- A quadcopter carries its battery, up to 260 g, strapped on a flat roof plate. This part lies between them and stops the pack from sliding or rubbing.
- Datum: midpoint of the four motors, x sideways, y aft, in mm.
- The roof is flat from y = −47 to 50 and at least 28 wide.
- Two screw heads stand up from it at (±14.4, 4.3), 5.7 across and 1.65 high. The pack must not rest on them.
- At full thrust the pack presses down with about 21 N, besides the strap's pull.
- Outdoors, dry, 0 to 40 °C, with packs changed many times a day.
- 1,000 a year.

Grip and a little height are all that the pack needs here. EPDM gives grip and stands sun and weather, and it is stamped from 2 mm strip in one stroke. At 2 mm the pad stands 0.35 mm above the screw heads, so the pack rests on rubber. A tight strap will use up some of that.

The pad reaches from about y = −44 to 41, to support the pack along its length. At the two screws it narrows to 9.2 mm each side of the centre line, which leaves over 2 mm to the heads. It consists of two legs forward and two aft, joined by a middle piece with a small window. The legs stand 7.4 mm apart and are about 7 to 9 mm wide for most of their length, enough to be handled and stuck down without curling.

CAD program (FreeCAD, mm):

```python
"""Battery pad."""

import math
import FreeCAD as App
import Part
from FreeCAD import Vector

PAD_T = 2
PAD_HALF = [(0, -8, 1), (3.7, -10.5, 1), (3.7, -41.5, 1), (7.5, -44.6, 1.5), (12.7, -40.5, 1.5), (12.7, -31, 1.5), (11.2, -28, 1.5), (11, -0.5, 1),
            (9.2, 2.5, 2), (9.2, 6, 2), (10.8, 9, 1), (10.3, 32.5, 1.5), (11.8, 35, 1.5), (11.3, 39, 1.5), (8.5, 41.8, 1.5), (3.7, 38.5, 1),
            (3.7, 15.5, 1), (0, 13.3, 1)]
PAD_EYE, PAD_EYE_Y, PAD_EYE_R = (5.6, 9.4), 2.5, 1.2


def rounded(corners):
    """A polygon whose corners (x, y, radius) are filleted."""
    points, arcs = [Vector(x, y, 0) for x, y, _ in corners], []
    for k, (p, (_, _, radius)) in enumerate(zip(points, corners)):
        back = (points[k - 1] - p).normalize()
        ahead = (points[(k + 1) % len(points)] - p).normalize()
        half = back.getAngle(ahead) / 2
        leg = radius / math.tan(half)
        middle = (back + ahead).normalize() * (radius / math.sin(half) - radius)
        arcs.append((p + back * leg, p + middle, p + ahead * leg))
    edges = []
    for before, arc in zip(arcs[-1:] + arcs, arcs):
        edges += [Part.LineSegment(before[-1], arc[0]).toShape(), Part.Arc(*arc).toShape()]
    return Part.Face(Part.Wire(edges))


def both(half):
    """The left half's points, followed by their mirror images."""
    return [*half, *[(-p[0], *p[1:]) for p in reversed(half) if p[0]]]


pad = rounded(both(PAD_HALF)).extrude(Vector(0, 0, PAD_T))

x, y = PAD_EYE[0] / 2, PAD_EYE[1] / 2
eye = rounded([(-x, PAD_EYE_Y - y, PAD_EYE_R), (x, PAD_EYE_Y - y, PAD_EYE_R),
               (x, PAD_EYE_Y + y, PAD_EYE_R), (-x, PAD_EYE_Y + y, PAD_EYE_R)])

result = pad.cut(eye.extrude(Vector(0, 0, PAD_T)))
Part.show(result)
```
